Under each side arm of a spraying drone hangs a small bar with two spray nozzles. Your part is the upright that connects arm and bar; no liquid runs through it.

Measure from the upper seat, downward. The upper socket has a 20.1 mm bore and is 29 mm deep. The lower seat is at 227 mm, in a socket of the same bore, 28 mm deep. An M4 bolt crosses each socket, at 16 mm and 211 mm, both in the same direction.

Allow for a snag in the crop: 50 N sideways at the lower seat. Pesticide mist and daily washing are certain. Keep it light, since it flies. 80,000 a year.

Both sockets are round and in line, so a plain tube does the job: 20 mm outside, 227 mm long.

The wall follows from the snag. At the mouth of the upper socket the moment is 50 N x 198 mm = 9.9 N m. A 1 mm wall has a section modulus of 270 mm³, so the stress is 37 MPa, far below what 6061-T6 yields at. The tube weighs 37 g.

It is sawn from drawn tube, and two 4.5 mm cross holes are drilled in one jig, 16 mm from either end. That keeps them in line, so the nozzle bar hangs parallel to the arm. The part is the same from both ends and cannot be fitted upside down. Anodising protects it against spray and washing.

The part in build123d (millimetres):

```python
"""Drop tube. Z runs up from the lower seat; DROP_TOP and BAR_TOP are the heights of the two seats from the arm's axis."""

from math import radians, tan
from build123d import *

CLEAR = {3: 3.4, 4: 4.5, 5: 5.5, 6: 6.6}
DROP_D = 20
DROP_TOP = -23
BAR_TOP = -250
DROP_BOLT = 16
DROP_WALL = 1
CUT = Mode.SUBTRACT
X, Y, Z = Vector(1, 0, 0), Vector(0, 1, 0), Vector(0, 0, 1)


def slope(angle):
    return tan(radians(angle))


def facing(x=0, y=0, z=0, way=Z):
    """A work plane at a point, looking one way."""
    way = Vector(way).normalized()
    across = Y if abs(way.X) > 0.9 else X
    return Plane((x, y, z), x_dir=across - way * across.dot(way), z_dir=way)


def feature(solid, on, mode):
    """Adds or cuts a feature on one work plane, or as a pattern on several."""
    add([solid.transform_shape(plane.reverse_transform) for plane in (on if isinstance(on, list) else [on])], mode=mode)


def turned(profile, on=Plane.XY, mode=Mode.ADD, arc=360):
    """Revolves a profile of (radius, height) about the plane's normal."""
    feature(Solid.revolve(Face(Wire.make_polygon([(r, 0, z) for r, z in profile])), arc, Axis.Z), on, mode)


def peg(on, diameter, length, draft=0, mode=Mode.ADD):
    """A round boss that narrows away from its plane."""
    turned([(0, 0), (diameter / 2, 0), (diameter / 2 - length * slope(draft), length), (0, length)], on, mode)


def bore(on, diameter, depth, draft=0):
    peg(on, diameter, depth, draft, CUT)


def ring(inside, outside, length, on=Plane.XY, mode=Mode.ADD):
    turned([(inside / 2, 0), (outside / 2, 0), (outside / 2, length), (inside / 2, length)], on, mode)


def cross_hole(diameter, z, way=X, size=CLEAR[4], depth=None):
    return facing(0, 0, z, way).offset(-diameter / 2), size, depth or diameter


def drop_holes():
    return [cross_hole(DROP_D, z, Y) for z in (DROP_BOLT, DROP_TOP - BAR_TOP - DROP_BOLT)]


diameter = DROP_D
wall = DROP_WALL
length = DROP_TOP - BAR_TOP
drilled = drop_holes()

with BuildPart() as piece:
    ring(diameter - 2 * wall, diameter, length)
    for hole in drilled:
        bore(*hole)

result = piece.part
```
